Six of these close the underside of a hanging lantern to a point and let patterned light and air through.

Datum: the lantern's axis and the underside of its hexagonal floor.
- Above: a slot in the floor, 9.4 mm wide, at the middle of each side, open from 43.7 mm off the axis out to the sill. Just outside the slot stands a sill of 0.6 mm sheet, 9 mm high, that leans out 10.8 degrees; its outer face is 45.9 mm from the axis at the datum.
- Below: a vertical stem 6 mm across, free from 74 to 69 mm below the datum. A 7 g ball hangs on it.
- To each side: the next petal, on a 60 degree sector.
- Air: at least 50 mm² of opening each.
- Load: its own weight and the ball's.
- 120,000 a year; painted, dry rooms.

The load is slight, so the pattern and the joints shape this part. It is 0.6 mm DC01, pierced flat in a progressive die and then formed. It curves in one direction only, at 104 mm radius, because a doubly curved shell would stretch the holes. The four large ovals alone open nearly 200 mm², well above the air needed.

A straight 6 mm band at the top follows the sill's lean. From it a lap 9 mm wide and 8 mm high goes up through the slot, where it can be spot welded out of sight behind the sill. The shoulders beside the lap bear under the floor and set the height.

At the bottom the sheet turns upright in a 2 mm tongue. Six tongues close round the stem and give the braze a face to hold. The side edges follow the 60 degree sector, so neighbours meet in a seam that can be tacked.

The part in CadQuery (millimetres):

```python
"""Petal, as it sits in the lantern: Z is the lantern's axis, and the underside of the floor lies at Z = 85 (BODY_Z)."""

from math import atan, cos, degrees, radians, sin, tan
import cadquery as cq

T = 0.6
R = 0.6  # least inside bend radius
TAN30 = tan(radians(30))
SIDE_LOW, SIDE_TOP, BODY_Z, BODY_H = 53, 78, 85, 113
A_LOW = SIDE_LOW / 2 / TAN30
LEAN = degrees(atan((SIDE_TOP - SIDE_LOW) / 2 / TAN30 / BODY_H))
CAP_TOP = 327
PETAL_HEM, PETAL_R, PETAL_TIP = 6, 104, 46  # the curve begins and ends in a straight
TONGUE, FLOWER_AT = 2, 53.5  # along the petal from its tip; the tongues close round the finial's stem
LAP_W, LAP_H = 9, 8  # a petal's lap goes up through a slot in the floor and is spot welded behind the sill
STEM_D = 6
FLOWER_OVAL = [(5.5, 0, -3.1), (16.8, 0, -3.1)]
FLOWER_SEED = [(8.1, 8.1, 0), (13.8, 9.9, 0), (9.9, 13.8, 0)]
PETAL_PAIRS = [[(7.5, 26.8, 0), (15.5, 18, 0), (15.8, 26.8, 0)], [(6.1, -28.4, 0), (9.1, -24.5, 0), (6.1, -21.2, 0), (3.1, -24.5, 0)]]
PETAL_EYE = [(0, -42, 0), (2.9, -38.5, 0), (0, -35, 0), (-2.9, -38.5, 0)]
PUNCH_R = 0.3
TIP, RIM = radians(PETAL_TIP), radians(LEAN)
PETAL_A = A_LOW - 2 * T / cos(RIM)
PETAL_FLAT = (PETAL_A - STEM_D / 2 - PETAL_HEM * sin(RIM) - PETAL_R * (cos(RIM) - cos(TIP)) - (R + T) * (1 - cos(TIP))) / sin(TIP)
PETAL_H = TONGUE + (R + T) * sin(TIP) + PETAL_FLAT * cos(TIP) + PETAL_R * (sin(TIP) - sin(RIM)) + PETAL_HEM * cos(RIM)
SHOULDER = cq.Plane((0, -PETAL_A, BODY_Z), (1, 0, 0), (0, -cos(RIM), -sin(RIM)))  # where a petal bears under the floor

# the flower's middle lies on the large curve, where the petal leans this much
FLOWER_LEAN = TIP - (FLOWER_AT - TONGUE - (R + T) * TIP - PETAL_FLAT) / PETAL_R
FLOWER = cq.Plane(
    (
        0,
        -PETAL_A + PETAL_HEM * sin(RIM) + PETAL_R * (cos(RIM) - cos(FLOWER_LEAN)),
        BODY_Z - PETAL_HEM * cos(RIM) + PETAL_R * (sin(RIM) - sin(FLOWER_LEAN)),
    ),
    (1, 0, 0),
    (0, -cos(FLOWER_LEAN), -sin(FLOWER_LEAN)),
)


def piercing(corners):
    """A punch, standing across the XY plane."""
    outline = cq.Workplane("XY", origin=(0, 0, -10)).moveTo(*corners[0][:2])
    for (*_, bulge), (x, y, _) in zip(corners, corners[1:] + corners[:1]):
        outline = outline.sagittaArc((x, y), bulge) if bulge else outline.lineTo(x, y)
    return outline.close().extrude(20).edges("|Z").fillet(PUNCH_R)


# One sixth of a hexagonal shell: a bent section between two mitres
sector = (
    cq.Workplane("XY")
    .polyline([(0, 0), (-SIDE_LOW, -SIDE_LOW / TAN30), (SIDE_LOW, -SIDE_LOW / TAN30)])
    .close()
    .extrude(CAP_TOP)
)
core = (
    cq.Workplane("YZ", origin=(-SIDE_LOW, 0, 0))
    .moveTo(-STEM_D / 2, BODY_Z - PETAL_H)
    .polarLine(TONGUE, 90)
    .tangentArcPoint(((R + T) * (cos(TIP) - 1), (R + T) * sin(TIP)))
    .polarLine(PETAL_FLAT, 90 + PETAL_TIP)
    .tangentArcPoint((PETAL_R * (cos(TIP) - cos(RIM)), PETAL_R * (sin(TIP) - sin(RIM))))
    .polarLine(PETAL_HEM + LAP_H, 90 + LEAN)
    .hLineTo(-1)
    .vLineTo(BODY_Z - PETAL_H)
    .close()
    .extrude(2 * SIDE_LOW)
    .intersect(sector)
)

# the sheet lies on the core's outer faces, with its edges square to them
skin = core.faces().filter(lambda f: f.normalAt().y < -0.1).vals()
sheets = [face.thicken(T) for face in skin]
petal = cq.Workplane(obj=sheets[0].fuse(*sheets[1:]).clean())

# the lap, between two shoulders
petal = petal.cut(
    cq.Workplane(SHOULDER)
    .center(0, LAP_H)
    .rarray(LAP_W + SIDE_LOW, 1, 2, 1)
    .rect(SIDE_LOW, 2 * LAP_H)
    .extrude(2 * T, both=True)
)

# the pierced flower
punches = piercing(PETAL_EYE)
quarter = piercing(FLOWER_OVAL).union(piercing(FLOWER_SEED))
for angle in range(0, 360, 90):
    punches = punches.union(quarter.rotate((0, 0, 0), (0, 0, 1), angle))
for hole in PETAL_PAIRS:
    punches = punches.union(piercing(hole)).union(piercing(hole).mirror("YZ"))
petal = petal.cut(cq.Workplane(obj=punches.val().moved(cq.Location(FLOWER))))

result = petal
```
